The port water jet of a small survey boat needs its pump rotor. Axial positions are from the rotor's aft face, forward positive.

- Duty: about 9.6 litres a second at 7,400 rpm. Driving ahead, it turns anticlockwise seen from astern; it also runs in reverse.
- Torque: 0.6 N m rated, 0.9 N m peak.
- Shaft: 6 mm, with a flat 0.5 mm deep and 10 mm long, centred at 10 mm. A 12 mm washer backs the aft face. The shaft ends at 33 mm, and an M6 locknut holds the front.
- The liner round it has a 70 mm bore as far as 21 mm forward.
- The fixed hub behind it is 30 mm across.
- Fresh water with fine sand.
- 150 a year.

Twisted blades in this number suit investment casting. I use aluminium A356, then turn the outside and the bore so that both run true.

The blades are turned to 69.4 mm, which leaves 0.3 mm to the liner. The hub is 30 mm across, to run on into the fixed hub, and 24 mm long with a bevelled nose.

The pitch is 30 mm, left-handed. At 7,400 rpm that is 3.7 m/s through about 3,080 mm², or 11.4 litres a second without slip. The duty needs 84% of it.

Each of the three blades wraps 96 degrees, so they don't overlap and a pattern tool can open along the axis. The 24-degree gap between them leaves room in the hub for a radial M4 set screw, which bears on the shaft's flat at 10 mm. Blades are 3 mm thick in the middle, thin toward both edges for running either way, and flare at the root.

The model, in FreeCAD:

```python
"""Left impeller. z runs forward along the shaft; the aft face, the brief's zero, lies at z = 136."""

import FreeCAD as App
import Part
from FreeCAD import Vector

NOSE_R = 15
HUB_AFT, HUB_L, HUB_BORE, BLADE_R, BLADES, BLADE_PITCH, BLADE_WRAP, BLADE_T = 136, 24, 6, 34.7, 3, 30, 96, 3
FLAT_Z = 146
CAST_R = 1  # in the castings' inside corners


def turned(*profile):
    """A round body about z from its profile of (radius, z)."""
    points = [Vector(r, 0, z) for r, z in profile]
    face = Part.Face(Part.makePolygon(points + points[:1]))
    return face.revolve(Vector(0, 0, 0), Vector(0, 0, 1), 360)


def blade(hand, turn):
    """A blade of constant pitch, thickest in the middle and flared at the root."""
    sections = []
    for k in range(9):
        angle, thick = BLADE_WRAP * (k / 8 - 0.5), BLADE_T * (1 - 0.55 * (k / 4 - 1) ** 2)
        z = FLAT_Z - 1 + BLADE_PITCH * angle / 360
        low, high, out = z - thick / 2, z + thick / 2, BLADE_R + 1
        flare = 2 * CAST_R
        corners = [(NOSE_R - CAST_R, 0, low - flare), (NOSE_R + CAST_R, 0, low), (out, 0, low), (out, 0, high), (NOSE_R + CAST_R, 0, high), (NOSE_R - CAST_R, 0, high + flare)]
        rotation = App.Rotation(Vector(0, 0, 1), turn + hand * angle)
        points = [rotation.multVec(Vector(*corner)) for corner in corners]
        sections.append(Part.makePolygon(points + points[:1]))
    return Part.makeLoft(sections, True, False, False, 8)


def blade_turns():
    return [(k + 0.5) * 360 / BLADES for k in range(BLADES)]


def impeller_casting(hand):
    hub = Part.makeCylinder(NOSE_R, HUB_L, Vector(0, 0, HUB_AFT))
    return hub.fuse([blade(hand, turn) for turn in blade_turns()])


def impeller_profile():
    nose = HUB_AFT + HUB_L
    return [(HUB_BORE / 2, HUB_AFT), (BLADE_R, HUB_AFT), (BLADE_R, nose - 6), (NOSE_R + 0.5, nose - 6), (NOSE_R - 7, nose), (HUB_BORE / 2, nose)]


def impeller_hole():
    """The M4 tapped hole, from outside the hub into the bore."""
    thread = NOSE_R - 1.4
    return Part.makeCylinder(4 / 2, thread + 1, Vector(NOSE_R + 1, 0, FLAT_Z), Vector(-1, 0, 0))


hand = -1

part = impeller_casting(hand)
part = part.common(turned(*impeller_profile()))
part = part.cut(impeller_hole())

result = part
Part.show(result)
```
